The bending link of a robot's wrist. It hangs in a fork 67 mm wide and holds the gears that turn the tool. Datum: wrist centre, z along the bending axis, -x toward the tool.

- Bending reducer, -z side: output 40 mm across, face at z = -17.5, eight M4 threads on a 30 mm circle. Its fixed body is 49.5 mm across from z = -20.5, and its fixed flange is 62 mm across from z = -24 outward.
- Bearing cartridge, +z side: pilot 39 mm, flange 56 mm seated at z = 23, four M3 on a 49 mm circle.
- Tool-side cartridge: pilot 20 mm, flange 63 mm seated at x = -40.5, ten M3 on a 56 mm circle, two 4 mm grease holes on a 30 mm circle.
- A pair of mitre gears meets at the centre and runs in grease.
- Torque 29 N m at peak about z.
- Works above open food; 1,500 a year.

Three seats have to stand true to one centre, in a body that turns freely between the cheeks. I cast it in A356 in a gravity die and mill it from four sides. Outside it is a barrel of 38 mm radius and 64 mm width, 1.5 mm clear of each cheek, with a round nose of 31.5 mm radius toward the tool.

From the +z side a 39 mm bore runs in to z = -13. It centres the cartridge and is the gear room too. It also lets the M4 screws of the reducer's output go in from inside: their heads reach 37 mm across. They clamp a floor 4.5 mm thick.

On the -z side a 64 mm recess clears the reducer's fixed flange by 1 mm all round. The 20 mm bore in the nose meets the gear room, and two 4 mm holes beside it pass grease on.

O-ring recesses at both cartridge seats keep grease off the food. The floor needs a seal too: its eight 4.5 mm screw holes lead from the gear room to the joint with the reducer's output, and grease that crept through a dry joint would drip from the -z recess. I seal that joint with anaerobic flange sealant: a closed bead 1 mm wide, laid on the output's clean face before it is screwed on. It runs outside the holes, where they leave 2.75 mm of face to the output's edge. This sealant lets the faces meet metal to metal, so the screws still clamp them. It has to set before the grease goes in, and each time the output comes off, the joint is cleaned and gets a new bead. An M5 inlet sits at the back. White paint covers the outside; seats and threads are masked.

The model, in CadQuery:

```python
"""Wrist housing."""

import math
import cadquery as cq

STOCK = 1.5
DRAFT = 1.5
SLOPE = math.tan(math.radians(DRAFT))
LEAD_IN = 0.5
PITCH = {3: 0.5, 4: 0.7, 5: 0.8, 6: 1, 8: 1.25, 10: 1.5, 12: 1.75}
CLEAR = {3: 3.4, 4: 4.5, 5: 5.5, 6: 6.6, 8: 9}
DRILL_POINT = 140
NOTCH = 4  # width and depth of the zero notches
J5_OUT, J5_FLANGE = 40, 62
J5_OUT_PCD, J5_OUT_HOLES = 30, 8
J6_PCD, J6_HOLES = 56, 10
GREASE_HOLE = 4
CARTRIDGE_RING = (39, 1.5)
SQUEEZED = 0.8
J5_FACE = 17.5
J5_WALL = 4.5
WRIST_R, WRIST_HALF, WRIST_NOSE_R, WRIST_NOSE = 38, 32, 31.5, 40.5
CROSS_SEAT = 23
CROSS_PILOT = 39
CROSS_FLANGE = 56
CROSS_PCD = 49
CARTRIDGE_NOSE = 20
GREASE_WAYS = 30


def turned(profile):
    """A profile (r, z) revolved about z."""
    return cq.Workplane("XZ").polyline(profile).close().revolve(360, (0, 0), (0, 1))


def point_length(d):
    return d / 2 / math.tan(math.radians(DRILL_POINT / 2))


def tapped(spots, d, depth):
    """Tapped holes that go down from the points of a workplane."""
    drill = round(d - PITCH[d], 1)
    deep = depth + 2.5 * PITCH[d]
    tool = turned([
        (0, 0),
        (d / 2, 0),
        (d / 2, -depth),
        (drill / 2, -depth),
        (drill / 2, -deep),
        (0, -deep - point_length(drill)),
    ]).val()
    return spots.eachpoint(lambda loc: tool.moved(loc), True)


# drum, drafted both ways from z = 0, with rounded rims and milled end faces
high = WRIST_HALF + STOCK
wrist = (
    turned([
        (0, -high),
        (WRIST_R - SLOPE * high, -high),
        (WRIST_R, 0),
        (WRIST_R - SLOPE * high, high),
        (0, high),
    ])
    .faces(">Z or <Z")
    .edges()
    .fillet(2)
    .intersect(cq.Workplane("XY").box(4 * WRIST_R, 4 * WRIST_R, 2 * WRIST_HALF))
)
wrist = wrist.union(cq.Workplane("ZY").circle(WRIST_NOSE_R).extrude(WRIST_NOSE))

# near side: seat of the cross cartridge, seat of the O-ring and gear room
ring_r = (CARTRIDGE_RING[0] + 2 * CARTRIDGE_RING[1] + 0.8) / 2
ring_depth = SQUEEZED * CARTRIDGE_RING[1]
seat_r = (CROSS_FLANGE + 1) / 2
wrist = wrist.cut(turned([
    (0, WRIST_HALF),
    (seat_r, WRIST_HALF),
    (seat_r, CROSS_SEAT),
    (ring_r, CROSS_SEAT),
    (ring_r, CROSS_SEAT - ring_depth),
    (CROSS_PILOT / 2, CROSS_SEAT - ring_depth),
    (CROSS_PILOT / 2, J5_WALL - J5_FACE),
    (0, J5_WALL - J5_FACE),
]))

# cross cartridge screws
cross_screws = cq.Workplane("XY", origin=(0, 0, CROSS_SEAT)).polarArray(CROSS_PCD / 2, 45, 360, 4)
wrist = wrist.cut(tapped(cross_screws, 3, 7))

# zero notch of J5
wrist = wrist.cut(
    cq.Workplane("XY", origin=(0, WRIST_R - 2 + NOTCH, WRIST_HALF))
    .slot2D(3 * NOTCH, NOTCH, 90)
    .extrude(-NOTCH)
)

# far side: bell of J5 and pilot of the J5 output
bell_r = (J5_FLANGE + 2) / 2
bell_floor = -J5_FACE - STOCK
wrist = wrist.cut(turned([
    (0, -WRIST_HALF),
    (bell_r, -WRIST_HALF),
    (bell_r, bell_floor),
    (J5_OUT / 2 + LEAD_IN, bell_floor),
    (J5_OUT / 2, bell_floor + LEAD_IN),
    (J5_OUT / 2, -J5_FACE),
    (0, -J5_FACE),
]))

# J5 output screws
# they open into the grease; a closed bead of flange sealant outside them, not drawn, seals the joint
wrist = wrist.cut(
    cq.Workplane("XY", origin=(0, 0, -J5_FACE))
    .polarArray(J5_OUT_PCD / 2, 180 / J5_OUT_HOLES, 360, J5_OUT_HOLES)
    .circle(CLEAR[4] / 2)
    .extrude(J5_WALL + 1)
)

# nose: pilot of the J6 cartridge
nose = (-WRIST_NOSE, 0, 0)
wrist = wrist.cut(
    cq.Workplane("ZY", origin=nose).circle(CARTRIDGE_NOSE / 2).extrude(-(WRIST_NOSE - 15))
)

# J6 flange screws
flange_screws = cq.Workplane("ZY", origin=nose).polarArray(J6_PCD / 2, 90, 360, J6_HOLES)
wrist = wrist.cut(tapped(flange_screws, 3, 7))

# seat of the O-ring
wrist = wrist.cut(
    cq.Workplane("ZY", origin=nose)
    .circle(CARTRIDGE_RING[0] / 2 + CARTRIDGE_RING[1])
    .extrude(-ring_depth)
)

# grease ways to J6
wrist = wrist.cut(
    cq.Workplane("ZY", origin=nose)
    .pushPoints([(0, GREASE_WAYS / 2), (0, -GREASE_WAYS / 2)])
    .circle(GREASE_HOLE / 2)
    .extrude(-(WRIST_NOSE - 9))
)

# zero notch of J6, for the gauge that sets the tool's axis to its home
wrist = wrist.cut(
    cq.Workplane("ZY", origin=(-WRIST_NOSE, 0, WRIST_NOSE_R + NOTCH))
    .slot2D(3 * NOTCH, NOTCH)
    .extrude(-NOTCH)
)

# seat of the grease plug and grease inlet
# the grease goes past the mitre gears and on through J6, the reducer that turns the tool
WRIST_GREASE = (WRIST_R - 2, 0, 5)
wrist = wrist.cut(cq.Workplane("YZ", origin=WRIST_GREASE).circle(11 / 2).extrude(3))
grease_inlet = cq.Workplane("YZ", origin=WRIST_GREASE).pushPoints([(0, 0)])
wrist = wrist.cut(tapped(grease_inlet, 5, WRIST_R - CROSS_PILOT / 2 - 3))

result = wrist
```
